A drone's camera and lamps tilt about a fixed axle at each end. This one also holds the tilt motor's stator and lets its leads out. Distances run along the tilt axis from the camera's middle.

- Stator: end face at 36.5 mm, two M2 threads 4 mm deep, 7.5 mm either side of the axis.
- Ball bearing: 8 mm bore, 12 outside, 3.5 wide, from 56 to 59.5 mm, in the turning lamp unit. Its inner ring is 9.3 mm across. The axle must locate its inner ring from the motor's side.
- Clamp: 8 mm bore, from 61 to 66.5 mm, on a fixed bracket.
- Seven wires of 0.7 mm leave the motor along the axis, through a lining of 4.6 mm bore, made for a 5 mm hole.
- Lamp wires turn round the axle at 11.3 mm radius and beyond.
- Loads: 0.05 N m from the motor, and half of a 1.7 J frontal bump.
- 100 a year.

Everything lies on one axis, so this is a turned part. A flange 20 mm across and 2 mm thick screws to the stator and stays 1.3 mm inside the turning lamp wires. With M2 x 5 screws, 3 mm enter the stator's 4 mm threads.

From the flange a 9.2 mm barrel runs to 56 mm, where its shoulder meets the bearing's inner ring. It is narrow enough to touch only that ring. The last 10.5 mm are 7.98 mm across, to slide through the bearing and into the clamp.

A 5 mm bore takes the lining and the seven wires, and leaves a wall of 1.5 mm at the thin end. In a bump that end bends over only 3.25 mm, from the bearing's middle to the clamp, so 6061 will do; the blow is still to be tested.

Bearing seat, shoulder and clamped end are turned together, so they run true. The flange's two holes are drilled in a jig.

The part in CadQuery (millimetres):

```python
"""Motor axle."""

import cadquery as cq

CLEAR = {2: 2.2, 2.5: 2.7, 3: 3.2}  # ISO 273, fine
LEAD_IN = 0.3


def turned(rows):
    """Revolves a section of (radius, z) corners about z."""
    return cq.Workplane("XZ").polyline(rows).close().revolve(360, (0, 0, 0), (0, 1, 0))


MOUNT_X = 78
BARREL_HALF = 20.5
BLOCK_FLOOR = 56
TILT_BEARING, AXLE_BORE, AXLE_COLLAR = (8, 12, 3.5), 5, 9.2  # MR128
TILT_MOTOR, TILT_MOTOR_SCREW = (23, 16), 7.5
BRACKET_X = (61, MOUNT_X)
SADDLE_W = 5.5
AXLE_END = BRACKET_X[0] + SADDLE_W


def axle_section(flange, x0, x1):
    """(radius, z) along the tilt axis, from the flange at the inner end; the collar bears on the bearing's inner ring."""
    r = TILT_BEARING[0] / 2 - 0.01
    head = [(flange / 2, x0), (flange / 2, x1), (AXLE_COLLAR / 2, x1)]
    return head + [(AXLE_COLLAR / 2, BLOCK_FLOOR), (r, BLOCK_FLOOR), (r, AXLE_END - LEAD_IN), (r - LEAD_IN, AXLE_END)]


MOTOR_END = BARREL_HALF + TILT_MOTOR[1]
MOTOR_AXLE = axle_section(20, MOTOR_END, MOTOR_END + 2)
MOTOR_AXLE_HOLES = [(0, side * TILT_MOTOR_SCREW) for side in (-1, 1)]

axle = (
    turned([(AXLE_BORE / 2, MOTOR_END), *MOTOR_AXLE, (AXLE_BORE / 2, AXLE_END)])
    .faces("<Z")
    .workplane(origin=(0, 0, MOTOR_END))
    .pushPoints(MOTOR_AXLE_HOLES)
    .hole(CLEAR[2], 2)
)

result = axle
```
